- Holds the steering pivot of a sweeper's single front wheel.
- Datum: the flat underside of the frame's mounting pad; up is positive. The ground is at -418.
- The pad has an 80.4 mm hole, the deck above it an 82 mm one, and their top is at +13. Four M8 threads sit on a 106 mm circle.
- Two 30206 taper roller bearings, 62 outside. The backs of their outer rings face each other, at -48.75 and +19.75.
- Shaft seals, 45 x 62 x 7: from -78 to -71 and from +39 to +46.
- Fork below: top at -90. Gear above: underside at +52.
- Load: 1,750 N up, three times that over kerbs; 1,400 N sideways at the ground.
- Spray and grit from below. 300 a year.

The two bearings have to share one axis, so I put both seats in one turned body instead of two welded rings. Thick C45 tube saves most of the boring. The second end is turned in bored soft jaws, to stay true to the first.

The body is 80 mm across and passes up through the pad. It runs from -80 to +48, which leaves 10 mm to the fork and 4 mm to the gear. Between the seats the bore narrows to 55 mm, and those two shoulders back the outer rings. The wall is 9 mm at the seats. They are bored 0.015 mm under 62 for a light press; whether that grip is enough needs a trial. Each seal shares its bearing's bore.

A flange of 128 x 12 mm bears on the pad. The side load tips it with 1,400 N × 0.418 m = 585 N m, at most about 3.1 kN on one M8 screw, well below its preload.

The model, in FreeCAD:

```python
"""Steering housing. Here z = 0 is the ground; the pad's underside, the brief's datum, is at z = 418."""

import math
import FreeCAD as App
import Part
from FreeCAD import Vector

CLEAR = {3: 3.4, 4: 4.5, 5: 5.5, 6: 6.6, 8: 9, 10: 11}  # clearance holes, ISO 273


def polar(r, angle):
    return r * math.cos(math.radians(angle)), r * math.sin(math.radians(angle))


def bolt_circle(d, count, start=45):
    return [polar(d / 2, start + 360 * k / count) for k in range(count)]


def holes(a, b, d, centres):
    return [Part.makeCylinder(d / 2, b - a, Vector(x, y, a)) for x, y in centres]


def turned(*profile):
    """Revolves corners (diameter, z) about z."""
    points = [Vector(d / 2, 0, z) for d, z in profile]
    face = Part.Face(Part.makePolygon(points + points[:1]))
    return face.revolve(Vector(0, 0, 0), Vector(0, 0, 1), 360)


DECK_Z, DECK_T = 431, 5  # top face of the deck
UNDER = DECK_Z - DECK_T
DOUBLER_T = 8
PAD_Z = UNDER - DOUBLER_T
KING_BOLTS = bolt_circle(106, 4)
SEAT_GRIP = 0.015  # outer rings sit in M7 bores
TAPER = (30, 62, 17.25)  # 30206
KING_SEATS = (352, 455)  # backs of the two inner rings
HOUSING_Z, HOUSING_SEAT = (338, KING_SEATS[1] + 11), TAPER[1] - SEAT_GRIP
HOUSING_OUTSIDE = [(78, HOUSING_Z[0]), (80, HOUSING_Z[0] + 1), (80, PAD_Z - 12), (126, PAD_Z - 12), (128, PAD_Z - 11), (128, PAD_Z - 1), (126, PAD_Z), (80, PAD_Z), (80, HOUSING_Z[1] - 1), (78, HOUSING_Z[1])]
HOUSING_BORE = [(63, HOUSING_Z[0]), (HOUSING_SEAT, HOUSING_Z[0] + 1), (HOUSING_SEAT, KING_SEATS[0] + TAPER[2]), (55, KING_SEATS[0] + TAPER[2]),
                (55, KING_SEATS[1] - TAPER[2]), (HOUSING_SEAT, KING_SEATS[1] - TAPER[2]), (HOUSING_SEAT, HOUSING_Z[1] - 1), (63, HOUSING_Z[1])]

housing = turned(*HOUSING_OUTSIDE, *HOUSING_BORE[::-1])
housing = housing.cut(holes(PAD_Z - 12, PAD_Z, CLEAR[8], KING_BOLTS))

result = housing
Part.show(result)
```
